Cables run through the middle of a robot joint, past a motor shaft turning at up to 2,592 rpm. This piece keeps them off it and carries the output's angle to a sensor at the rear. All distances run rearward from the output flange's front face.

- A 16 mm cable bundle passes through.
- Flange: bore Ø48.4 from 0 to 2.2 mm, then a Ø56 pocket. The gear ring closes the pocket at 3.5 mm and must not be touched, because the flange has to seat on it first. The piece turns with the flange, without screws.
- Seal sleeve: bore Ø21.05, 5.5 mm long, its front end stopped at 3.25 mm.
- Motor shaft: bore Ø22, from 9.5 to 71.3 mm.
- Code ring hub: bore Ø20, slid on from the rear and stopped at 75.4 mm.
- Tail bearing: bore 20 mm, from 93.5 to 97.5 mm; it slips off with the rear cover.
- The joint ends at 98.5 mm.

Only seal and bearing drag load it. 600 are needed yearly.

Drag is small, so the space between cables and motor shaft sets the sizes. An 18 mm bore gives the bundle 2 mm. A Ø21 stem leaves a 1.5 mm wall and 0.5 mm all round inside the shaft. Aluminium 6061 is strong enough and turns well. The long stem is turned while still solid, against a centre, because a finished thin tube would bend under the tool; the bore follows. The piece is then anodised.

At 75.4 mm the stem steps down to Ø19.97. The step stops the code ring hub, and the tail slips through the rear bearing.

At the front, a Ø48.48 head presses into the flange with 0.08 mm nominal interference and sits 0.2 mm below its face. A Ø55.6 rim, 1.05 mm thick, lies in the pocket so that the tube cannot work out forwards. It stays 0.25 mm off the gear ring. The rim's rear face also stops the seal sleeve.

The part in build123d (millimetres):

```python
"""Output tube. Shields the arm's cables from the fast shaft, and takes the output's angle back to its encoder.

The part stands on its rear end: z = 0 lies 98 mm behind the flange's front face, and z points forward.
Z_ names are heights over the joint's rear end, 0.5 mm further back.
"""

from build123d import *

FINE_SLIP = 0.03
DISC_PRESS = 0.08
EDGE, LEAD = 0.2, 0.3  # broken edge, lead-in
BORE = 18
HUB_H = 6
COVER_H, HOUSING_H, BRIM_T, RING_H, STAGE_H = 21, 40.5, 2.5, 15.5, 13
Z_SEAM = HUB_H + COVER_H
Z_BRIM = Z_SEAM + HOUSING_H
Z_RING = Z_BRIM + BRIM_T
Z_RING_FACE = Z_RING + RING_H
Z_FACE = Z_RING_FACE + STAGE_H
FLANGE_H = 9
Z_FLANGE = Z_FACE - FLANGE_H
DISC_D, DISC_SUNK = 48.4, 0.2
SPLINE_T = 3.5
SPLINE_PILOT_H = 2.5
SPLINE_H = 11.5
Z_INNER_FACE = Z_FLANGE - SPLINE_T
Z_SPLINE = Z_INNER_FACE - SPLINE_PILOT_H
TAIL_BEARING = (20, 27, 4)
SKIRT_H = 5
Z_SHELF = Z_SEAM + SKIRT_H
TUBE_D, TUBE_TAIL_D, TUBE_RIM_D, TUBE_RIM_T, TUBE_FILLET = 21, TAIL_BEARING[0] - FINE_SLIP, 55.6, 1.05, 0.6
TUBE_RIM_GAP = 0.25  # between rim and gear ring, so that the flange seats first
Z_TUBE = 0.5
Z_TUBE_RIM = Z_SPLINE + SPLINE_H + TUBE_RIM_GAP
Z_DISC = Z_TUBE_RIM + TUBE_RIM_T
EAR_T = 2.5
AIR_GAP = 0.2
ARMATURE_T = 2
LINING_T = 0.5
BRAKE_CORE_T = 1
FLATS_LEAD = 0.5
Z_POLE = Z_SHELF - EAR_T
Z_ARMATURE = Z_POLE - AIR_GAP - ARMATURE_T
Z_BRAKE_CORE = Z_ARMATURE - LINING_T - BRAKE_CORE_T
Z_FLATS = Z_BRAKE_CORE - FLATS_LEAD - 0.1
CARRIER_T = 1.7
Z_TUBE_SHOULDER = Z_FLATS - CARRIER_T - 0.4
TUBE = [
    (TUBE_TAIL_D, Z_TUBE, LEAD), (TUBE_TAIL_D, Z_TUBE_SHOULDER), (TUBE_D, Z_TUBE_SHOULDER), (TUBE_D, Z_TUBE_RIM, -TUBE_FILLET),
    (TUBE_RIM_D, Z_TUBE_RIM, EDGE), (TUBE_RIM_D, Z_DISC, LEAD), (DISC_D + DISC_PRESS, Z_DISC),
    (DISC_D + DISC_PRESS, Z_FACE - DISC_SUNK, LEAD), (BORE, Z_FACE - DISC_SUNK, EDGE), (BORE, Z_TUBE, EDGE)]


def section(points, datum=0):
    """A half section in the XZ plane, with the height datum at the origin."""
    corners = [(p[0] / 2, p[1] - datum) for p in points]
    with BuildSketch(Plane.XZ) as sketch:
        with BuildLine():
            Polyline(*corners, close=True)
        make_face()
        for point, corner in zip(points, corners):
            if len(point) > 2:
                vertex = sketch.vertices().sort_by_distance((*corner, 0))[0]
                if point[2] > 0:
                    chamfer(vertex, point[2])
                else:
                    fillet(vertex, -point[2])
    return sketch.sketch


with BuildPart() as tube:
    revolve(section(TUBE, Z_TUBE), Axis.Z)

result = tube.part
```
